- Covers the outlet of a motor's signal lead and presses its rubber seal down.
- Datum: the lead's axis at the flat seat on the motor's cover; X to the motor's rear, Z outward. The cover ends at X 8.3. Height above the seat: 15 at most.
- Lead 5.5 across, straight out along Z.
- Seal: a gasket 15.3 x 19.3 and 1.0 thick, to be squeezed to 0.8, with a sleeve on it up to 10.4 across and 7.4 high, to be squeezed to 6.6.
- Two M2 x 10 screws with 4 mm heads enter the cover at (-5.3, 7.3) and (5.3, -7.3). The gasket is notched there for 4.4.
- A 100 N pull on the lead reaches the cap through the seal.
- Splashes, and up to about 90 °C.
- 100,000 a year.

This is a small hood with one drawing direction, so it is moulded in glass-filled PBT, which bears the heat and the steady push of the rubber.

It is 15.6 x 19.6, enough to cover the gasket, and ends 0.5 mm short of the cover's rear. The walls are 1.6 mm with 2° of draft.

Two feet, 4.2 across, reach 0.8 mm below the rim and stand on the metal. They set the gasket's squeeze, and the screws clamp through them and not through rubber. The bosses above the feet are 6.6 wide right down to the rim, which lays 1.1 mm on the gasket round each notch and still clears the sleeve by 0.5. Bosses only 4.3 wide, little more than the feet, would end 0.05 short of the gasket's edge in its 4.4 notches. Nothing would press the gasket there: splashes could creep in at these two corners, and only the sleeve would then keep them from the outlet. The roof's underside is 5.8 above the rim, so 6.6 above the seat, as the sleeve needs.

The screws sit on one diagonal, which leaves the middle free for the sleeve. Their heads lie in corner notches 4.3 wide, open to the side, so no slide is needed in the mould. The lead passes through a 5.7 hole. In all the cap stands 8.2 mm above the seat.

The model, in CadQuery:

```python
"""Encoder cap. Z starts at its rim, 0.8 above the seat on the cover; X and Y start at the lead's axis."""

import math
import cadquery as cq

DRAFT = 1
OUTLET_L = 15.6
OUTLET_W = 19.6
OUTLET_H = 7.4
OUTLET_R = 2.2
OUTLET_EDGE = 1
OUTLET_SCREW_X, OUTLET_SCREW_Y, OUTLET_SEAT, OUTLET_POCKET_W, OUTLET_LIFT = 5.3, 7.3, 4.8, 4.6, 0.8
ENCODER_D = 5.5
OUTLET_WALL = 1.6
OUTLET_FOOT = 4.2


def lean(height, degrees=DRAFT):
    """How far a drafted wall moves over its height."""
    return height * math.tan(math.radians(degrees))


def rounded_block(length, width, radius, height):
    """A drafted block with rounded corners, standing on XY."""
    outline = cq.Sketch().rect(length, width).vertices().fillet(radius)
    return cq.Workplane("XY").placeSketch(outline).extrude(height, taper=2 * DRAFT)


OUTLET_SCREWS = [(-OUTLET_SCREW_X, OUTLET_SCREW_Y), (OUTLET_SCREW_X, -OUTLET_SCREW_Y)]


def at_outlet_screws(z, width, height):
    """Two corner notches round the encoder cap's screws."""
    centres = [(x + math.copysign(width / 2, x), y + math.copysign(width / 2, y)) for x, y in OUTLET_SCREWS]
    notches = cq.Sketch().push(centres).rect(2 * width, 2 * width).reset().vertices().fillet(width / 2)
    return cq.Workplane("XY", origin=(0, 0, z)).placeSketch(notches).extrude(height, taper=-2 * DRAFT)


def encoder_cap_room():
    room = (
        rounded_block(OUTLET_L - 2 * OUTLET_WALL, OUTLET_W - 2 * OUTLET_WALL, 1, OUTLET_H - OUTLET_WALL)
        .faces(">Z")
        .edges()
        .fillet(0.5)
    )
    # The screws' bosses reach down to the rim at full width and press the gasket round its notches
    room = room.cut(at_outlet_screws(0, OUTLET_POCKET_W + 2, OUTLET_H))
    screw_holes = (
        cq.Workplane("XY", origin=(0, 0, -OUTLET_LIFT))
        .pushPoints(OUTLET_SCREWS)
        .circle(2.2 / 2 + lean(OUTLET_SEAT, 0.5))
        .extrude(OUTLET_SEAT + OUTLET_LIFT, taper=0.5)
    )
    encoder_hole = cq.Workplane("XY").circle(ENCODER_D / 2 + 0.1).extrude(OUTLET_H)
    return room.union(screw_holes).union(encoder_hole)


cap = rounded_block(OUTLET_L, OUTLET_W, OUTLET_R, OUTLET_H).faces(">Z").edges().fillet(OUTLET_EDGE)
cap = cap.cut(at_outlet_screws(OUTLET_SEAT, OUTLET_POCKET_W - 0.3, OUTLET_H - OUTLET_SEAT + 1))
feet = (  # feet limit the squeeze of the seal
    cq.Workplane("XY", origin=(0, 0, -OUTLET_LIFT))
    .pushPoints(OUTLET_SCREWS)
    .circle(OUTLET_FOOT / 2)
    .extrude(OUTLET_LIFT)
)

result = cap.union(feet).cut(encoder_cap_room())
```
